- Seat for a HEPA cassette inside an air shower's pressure box. All air must pass through the cassette, never round it.
- The box is 670 mm wide and 1038.8 mm high inside, of 1.2 mm DC01, welded and powder coated. Datum: its middle.
- The cassette is 610 x 610 x 69 with a 20 mm rim, centred 11.4 mm above the datum. It comes from the chamber side.
- Its 6 mm gasket lies between squares of 574 and 608 mm. It seals when squeezed to about 4 mm, with 1.7 kN in all.
- Four clamps pull on M6 studs standing on the seat, 327 mm above and below the cassette's centre and 210 mm to each side.
- A square of 20 x 40 tube backs the gasket, its bars centred 298 mm from the cassette's centre.
- Needed: 600 a year.

A gasket squeezed by only about 2 mm needs a flat seat, so flatness comes first. I make the seat from one laser-cut sheet with no joint under the gasket. It is 2 mm DC01, which is (2 / 1.2)³ = 4.6 times as stiff in bending as the box's own 1.2 mm sheet, and it welds to that box and to the tube behind.

The opening is 570 mm square, the cassette less its two rims, so no filter area is covered. Its edge lies 2 mm inside the gasket's. At each side a strip 50 mm wide remains, which holds the gasket and the backing tube. Above and below there is more, and the clamp studs stand there.

Flanges of 25 mm on all four edges turn away from the cassette. They give the welds to the box a lap, stiffen the edges, and leave nothing standing on the sealing side. Welding their lapped corners leaves small reliefs, and the laps on the box stay open between its spot welds. Air would pass the cassette by both, so a 10 mm fillet of silicone must run all round the seat's edge, on the cassette's side.

CAD program (CadQuery, mm):

```python
"""Filter wall. Flat seat for the gasket of a 610 x 610 HEPA cassette (EN 1822)."""

import cadquery as cq

SHEET = 1.2  # cabinets, base, roof and wall panels
THICK_SHEET = 2  # filter seats, stools and blower bases
CHANNEL_FLANGE = 25
DECK_Z, PLENUM_TOP_Z, PLENUM_W = 600, 1640, 670
PLENUM_H = PLENUM_TOP_Z - DECK_Z - SHEET
PLENUM_Z = PLENUM_TOP_Z - PLENUM_H / 2
HEPA = 610
HEPA_RIM = 20
HEPA_CLEAR = HEPA - 2 * HEPA_RIM
NOZZLE_Z = 1132


def folded(plane, w, length, h=CHANNEL_FLANGE, t=THICK_SHEET):
    """A flat with a flange folded up along both sides; the bends' inside radius is one thickness."""
    r = 2 * t
    return (
        cq.Workplane(plane)
        .moveTo(-w / 2, h)
        .vLineTo(r)
        .tangentArcPoint((r, -r))
        .hLineTo(w / 2 - r)
        .tangentArcPoint((r, r))
        .vLineTo(h)
        .hLine(-t)
        .vLineTo(r)
        .tangentArcPoint((-t, -t))
        .hLineTo(-w / 2 + r)
        .tangentArcPoint((-t, t))
        .vLineTo(h)
        .close()
        .extrude(length / 2, both=True)
    )


def pan(w, h, flange, t):
    """A flat with flanges folded up from its four edges. The corners are lapped for welding."""
    setback = 2 * t
    sides = folded("XZ", w, h - 2 * setback, flange, t)
    ends = folded("YZ", h, w - 2 * setback, flange, t)

    # the end flanges run the full width, the side flanges stop 0.2 short of them
    walls = cq.Workplane("XY", origin=(0, 0, setback))
    end_walls = (
        walls.pushPoints([(0, -(h - t) / 2), (0, (h - t) / 2)])
        .rect(w, t)
        .extrude(flange - setback)
    )
    side_walls = (
        walls.pushPoints([(-(w - t) / 2, 0), ((w - t) / 2, 0)])
        .rect(t, h - 2 * (t + 0.2))
        .extrude(flange - setback)
    )
    return sides.union(ends).union(end_walls).union(side_walls)


window = (
    cq.Workplane("XY", origin=(0, NOZZLE_Z - PLENUM_Z, 0))
    .box(HEPA_CLEAR, HEPA_CLEAR, 4 * THICK_SHEET)
    .edges("|Z")
    .fillet(3)
)

seat = pan(PLENUM_W, PLENUM_H, CHANNEL_FLANGE, THICK_SHEET).cut(window)

result = seat
```
